At full lift, a truck mast's moving stage hangs on rollers near the open upper end of a fixed steel channel. There the channel's web needs backing. Measure down from the channel's top end.
- The web is 15 mm thick and 180 mm wide, and its outer face is free for this part.
- The upper roller stops 110 mm down. It pushes one flange with 24 kN, about 30 mm from the web's middle, and so bends the web.
- A sloping 30 mm cross band is welded round the channel below. The plane of its upper face is 331 mm down, 5 mm behind the channel's front edge, and falls 27 degrees to the rear. The face itself begins 19 mm behind that edge.
- The inside of the channel must stay clear for the rollers.
- Make 600 a year.

The flange force twists the web's end open. If 150 mm of web shares it, the bare 15 mm web sees 24,000 N x 30 mm / 5,625 mm³ = 128 MPa, and near a free end less length helps. A 10 mm plate welded on its back brings the thickness to 25 mm. Their common middle lies 5 mm further from the force. Acting as one, they see 24,000 N x 35 mm / 15,625 mm³, about 54 MPa.

The plate is S355, laser-cut, and 170 mm wide. That leaves a 5 mm step on each side of the web for the fillet weld, and another at the top. Its lower edge is cut at 27 degrees to stand on the band, so plate and band stiffen the end together. Only its front 14 mm reach out past the band. It is therefore 326 mm high in front and 413 mm behind, well past the roller. The upper corners have a radius of 10 mm, and the edges are broken by 0.3 mm for hands.

The model, in build123d:

```python
"""Outer doubler, drawn flat: x runs to the rear, and y is the height above the floor (z on the truck). The channel's top end is at y = 2750."""

import math
from functools import cache
from build123d import *

EDGE_BREAK = 0.3
CHANNEL_W = 180
MAST_X = 575
OUTER_L = 2655
MAST_FRONT, MAST_BACK = MAST_X - CHANNEL_W / 2, MAST_X + CHANNEL_W / 2
OUTER_Z = 95
DOUBLER_T = 10
BAND_Z = 2385
BAND_T = 30
BAND_SLOPE = 27


def outline(corners):
    """A face through corners (u, v) or (u, v, radius)."""
    points, edges, ends = [Vector(c[0], c[1]) for c in corners], [], []
    for k, c in enumerate(corners):
        here = points[k]
        back, on = (points[k - 1] - here).normalized(), (points[(k + 1) % len(points)] - here).normalized()
        radius, half = c[2] if len(c) > 2 else 0, math.radians(back.get_angle(on)) / 2
        reach = radius / math.tan(half)
        ends.append((here + back * reach, here + (back + on).normalized() * (radius / math.sin(half) - radius) if radius else here,
                     here + on * reach))
    for before, (first, middle, last) in zip(ends[-1:] + ends, ends):
        if (first - before[2]).length > 1e-6:
            edges.append(Edge.make_line(before[2], first))
        if (last - first).length > 1e-6:
            edges.append(Edge.make_three_point_arc(first, middle, last))
    face = Face(Wire(edges))
    return face if face.normal_at().Z > 0 else -face


def break_edges(part, t, other_side=None):
    """Chamfers the cut edges along both faces of a sheet, but not its round holes."""
    normals = {}
    for face in part.faces():
        for edge in face.edges():
            normals.setdefault(edge, []).append(face.normal_at(edge @ 0.5))
    sharp = [edge for edge, pair in normals.items() if pair[0].get_angle(pair[-1]) > 45 and not edge.is_closed]
    across_sheet = lambda edge: abs(edge.length - t) < 0.01
    chamfer([edge for edge in sharp if not across_sheet(edge)], EDGE_BREAK, other_side)


def band_height(x, up=0):
    """The z of the top band's underside, or of a plane so far above it."""
    slope = math.radians(BAND_SLOPE)
    return BAND_Z + up / math.cos(slope) - (x - MAST_FRONT - 5) * math.tan(slope)


@cache
def make_outer_doubler():
    front, back, top = MAST_FRONT + 5, MAST_BACK - 5, OUTER_Z + OUTER_L - 5
    with BuildPart() as part:  # it stands on the top band, and keeps the track square under the roller at full lift
        extrude(outline([(front, band_height(front, BAND_T)), (back, band_height(back, BAND_T)), (back, top, 10), (front, top, 10)]), DOUBLER_T)
        break_edges(part, DOUBLER_T)
    return part.part


result = make_outer_doubler()
```
